- Lower cross member of a cabinet frame, one at the front and one at the rear, 120 a year.
- Datum: the middle of its length, the cabinet's front face and the top of the corner plates below it.
- Ends: it meets two upright posts, 60 deep, whose inner faces are 460 left and right.
- Below: a corner plate at each end carries a swivel caster, centred 340 from the middle and 42 back. The wheel trails by 28.
- Behind: a lengthwise member 40 wide and 50 high meets it 98 right of the middle.
- Above, at the front: the door's lower pivot, an M5 shoulder screw, stands 430 right and 12 back on a face 50 up.
- Load: on an uneven floor one caster can push up with 1900 N.
- Indoor laboratory use; the frame is rolled into place.

The casters stand well inboard of the posts, so this member works mainly in bending. With the wheel trailing inward, the lever to the post's face is 460 - 312 = 148 mm, and 1900 N x 0.148 m = 281 N m.

I take S235 rectangular tube, 60 deep, 50 high and 3 thick, sawn to 920. With its rounded corners its section modulus is 9.4 cm³, so the stress is about 30 MPa. The tube welds directly to posts, corner plates and the lengthwise member. Its 60 mm depth matches the posts and brings the caster's centre, 42 back, under the tube.

The top wall has an M5 thread for the door's pivot. At 0.8 pitch, 3 mm of wall gives almost four turns, so no nut is needed inside a closed tube. There is also a plain 9 mm hole 62 left of the middle. Front and rear sills are cut and drilled alike; at the rear the pivot's thread stays empty.

The part in build123d (millimetres):

```python
"""Sill. The origin is the middle of the tube: at the front, 30 behind the cabinet's front face and 25 above the corner plates."""

from build123d import *

WAYS = {"+X": (1, 0, 0), "-X": (-1, 0, 0), "+Y": (0, 1, 0), "-Y": (0, -1, 0), "+Z": (0, 0, 1), "-Z": (0, 0, -1)}
CENTRE = [(0, 0)]
CUT = Mode.SUBTRACT


def both(half, middle=0):
    return middle - half, middle + half


WIDTH = 1000
DEPTH = 940
HALF = WIDTH / 2
TUBE_WALL = 3
POST = (40, 60)
SILL_H = 50
BAY_HALF = HALF - POST[0]
POST_YS = (POST[1] / 2, DEPTH - POST[1] / 2)
PIVOT_X = 430
PIVOT_Y = 12


def raise_sketch(sketch, axis, span, mode):
    low, high = sorted(span)
    plane = {"X": Plane.YZ.offset(low), "Y": Plane.XZ.offset(-low), "Z": Plane.XY.offset(low)}[axis]
    extrude(plane * sketch, amount=high - low, dir=WAYS["+" + axis], mode=mode)


def pads(size, axis, span, points=CENTRE, r=0, mode=Mode.ADD):
    """Rectangles with corner radius r, centred on the points and extruded."""
    with BuildSketch(mode=Mode.PRIVATE) as sketch:
        with Locations(*points):
            RectangleRounded(*size, r) if r else Rectangle(*size)
    raise_sketch(sketch.sketch, axis, span, mode)


def boss(d, axis, span, points=CENTRE, mode=Mode.ADD):
    with BuildSketch(mode=Mode.PRIVATE) as sketch:
        with Locations(*points):
            Circle(d / 2)
    raise_sketch(sketch.sketch, axis, span, mode)


def drill(d, axis, span, points=CENTRE):
    boss(d, axis, span, points, CUT)


def box_tube(size, wall, axis, span):
    pads(size, axis, span, r=wall + 1)
    pads((size[0] - 2 * wall, size[1] - 2 * wall), axis, span, r=1, mode=CUT)


with BuildPart() as sill:
    box_tube((POST[1], SILL_H), TUBE_WALL, "X", both(BAY_HALF))
    drill(9, "Z", (0, SILL_H), [(-62, 0)])
    drill(5, "Z", (0, SILL_H), [(PIVOT_X, PIVOT_Y - POST_YS[0])])

result = sill.part
```
